The rear end of each shelf in a delivery robot rests on a small support on the rear column. Take the shelf's underside as zero height and the column's lining as the wall.

- The column has an M5 thread 11 below zero. In front of it, flush with the wall, ends a steel sleeve 8 across and 3 long, which takes the clamping force.
- The shelf comes in from the side and is then lowered onto the support. A lug under it, 2.5 thick, lies against the support's side, 10 from the column's middle. An M5 screw through the lug's slot holds it, 14 from the wall and 24 below zero.
- Load: up to 150 N down, anywhere on the support.
- A plastic cover hides it and leaves 31 below zero and 35 out from the wall.
- 7,200 a year.

The shelf needs a flat top, the column a flat back and the lug a flat side. A block of square bar has all three as it comes, so I saw 20 x 20 aluminium into lengths of 30, with the bar standing upright. Two holes in a jig finish it.

The first is a 5.5 mm clearance hole through to the column, 11 below the top. An M5 x 35 screw passes 20 of block and 3 of sleeve and reaches 12 into the column. With 150 N at the outer edge the block tips with 3 N m. Counting only on the sleeve's 4 mm radius, that pulls 750 N in the screw, well under the 4 kN or so of a tightened M5.

The second is an M5 thread right across, 14 from the wall and 24 below the top, for the lug. It crosses 13 below the first hole, so the two don't meet. At 20 deep, the top gives the shelf ample bearing, and the whole block stays within the cover.

The model, in OpenSCAD:

```openscad
// Shelf ledge. A square block on the rear upright; the shelf lies on its top, at z = 0. The origin is the middle of the top; the wall lies at y = 10.

$fn = 96;

CLEAR_5 = 5.5;  // clearance hole; tapped holes are drawn at the major diameter
BAY_REAR = 249;
SHELF_HALF_H = 13;
SHELF_SCREW_DROP = 37;
LEDGE_W = 20;
LEDGE_H = 30;
LEDGE_DROP = 24;
LUG_Y = 232;
SLEEVE_L = 3;
REAR_FACE = BAY_REAR - SLEEVE_L;

LUG_HOLE = SHELF_SCREW_DROP - SHELF_HALF_H;  // below the shelf's underside
LEDGE_SCREW_Z = SHELF_HALF_H - LEDGE_DROP;
LEDGE_THREAD = [LUG_Y - REAR_FACE + LEDGE_W / 2, -LUG_HOLE];  // y, z

module ledge() {
    difference() {
        translate([-LEDGE_W / 2, -LEDGE_W / 2, -LEDGE_H])
            cube([LEDGE_W, LEDGE_W, LEDGE_H]);
        translate([0, 0, LEDGE_SCREW_Z])
            rotate([90, 0, 0])
                cylinder(d = CLEAR_5, h = 2 * LEDGE_W, center = true);
        translate([0, LEDGE_THREAD[0], LEDGE_THREAD[1]])
            rotate([90, 0, 90])
                cylinder(d = 5, h = 2 * LEDGE_W, center = true);
    }
}

ledge();
```
